A piezoelectric sensing element has to be mounted on the front of a sealed 48 mm hydrophone tube of acetal, for 200 m of sea water. The element has a titanium base 38 mm across, with a face seal of 24 × 2 mm and an M16 × 1.5 stem 16 mm long, and is tightened to 12 N·m. The tube's end is bored 40 mm for 12.5 mm, then threaded M39 × 1.5 to a depth of 24 mm. From behind, the electronics frame brings a 21.7 mm round nose 10 mm into this part, with a coaxial plug that meets the stem on the axis. Forty are made a year.

The element is tightened metal on metal and its base is titanium. I turn the cap from grade 2 titanium too, so there is no galvanic pair in the sea and 12 N·m doesn't strip the thread. Titanium galls, so the stem needs compound on assembly.

The M16 thread runs through a 17 mm wall, which takes the whole 16 mm stem. Behind it, a 22 mm cavity, 15 mm deep, guides the frame's nose with 0.3 mm of play and lines the coaxial plug up with the stem.

The collar outside is only 9 mm long and 48 mm across, the tube's own diameter, and its flat face seats the element's seal. The 23 mm spigot has two grooves for 36.5 × 2 mm O-rings, squeezed by a fifth in the 40 mm bore, then a relief and the M39 thread. Two 3 mm holes in the collar take a pin spanner.

The model, in OpenSCAD:

```openscad
/* Front cap. Its origin is the shoulder that stops on the case. */

$fn = 96;

LEAD = 0.5;  // usual lead-in chamfer
CASE_D = 48;
COLLAR_L = 9;
SPANNER_D = 3;
SPANNER_DEPTH = 3;
SEAL_BORE = 40;
CAP_THREAD = 39;
RELIEF_W = 3;
PLUG_L = 23;  // the spigot, and its sealing part
PLUG_LAND = 11.5;
LAND_D = SEAL_BORE - 0.1;
LAND_EDGE = 0.3;
SEAL_XS = [3.9, 8.4];
GROOVE_D = 36.8;
GROOVE_W = 2.8;
ELEMENT_THREAD = 16;
FRONT_WALL = 17;
FRONT_CAVITY = 22;

// A place on the round of a piece that lies along x, with its z pointing outward.
module radial(x, roll, r) {
    rotate([roll, 0, 0]) translate([x, 0, r]) children();
}

// A piece that is revolved about x, from the points (x, radius) of its half section.
module revolve_x(points) {
    rotate([0, 90, 0])
        rotate_extrude()
            polygon([for (p = points) [p[1], p[0]]]);
}

function drill_point(d) = d / 2 / tan(59);

// What a drill takes out below z = 0.
module blind_hole(d, depth) {
    rotate_extrude()
        polygon([[0, 1], [d / 2, 1], [d / 2, -depth], [0, -depth - drill_point(d)]]);
}

// (distance from the shoulder, radius) along a cap's spigot: two O-ring grooves, a relief and the thread.
function spigot_profile() =
    let (land = LAND_D / 2, root = GROOVE_D / 2, thread = CAP_THREAD / 2)
    concat(
        [[0, land]],
        [for (x = SEAL_XS) each [
            [x - GROOVE_W / 2, land], [x - GROOVE_W / 2, root],
            [x + GROOVE_W / 2, root], [x + GROOVE_W / 2, land]
        ]],
        [
            [PLUG_LAND - LAND_EDGE, land], [PLUG_LAND, land - LAND_EDGE],
            [PLUG_LAND, root], [PLUG_LAND + RELIEF_W, root],
            [PLUG_LAND + RELIEF_W, thread],
            [PLUG_L - (thread - root), thread], [PLUG_L, root]
        ]
    );

cavity = FRONT_CAVITY / 2;
hole = ELEMENT_THREAD / 2;
floor_x = COLLAR_L - FRONT_WALL;

difference() {
    revolve_x(concat(
        [
            [COLLAR_L, hole], [COLLAR_L, CASE_D / 2 - LEAD],
            [COLLAR_L - LEAD, CASE_D / 2], [LEAD, CASE_D / 2],
            [0, CASE_D / 2 - LEAD]
        ],
        [for (p = spigot_profile()) [-p[0], p[1]]],
        [
            [-PLUG_L, cavity + LEAD], [-PLUG_L + LEAD, cavity],
            [floor_x, cavity], [floor_x, hole]
        ]
    ));

    for (roll = [90, 270])
        radial(COLLAR_L / 2, roll, CASE_D / 2)
            blind_hole(SPANNER_D, SPANNER_DEPTH);
}
```
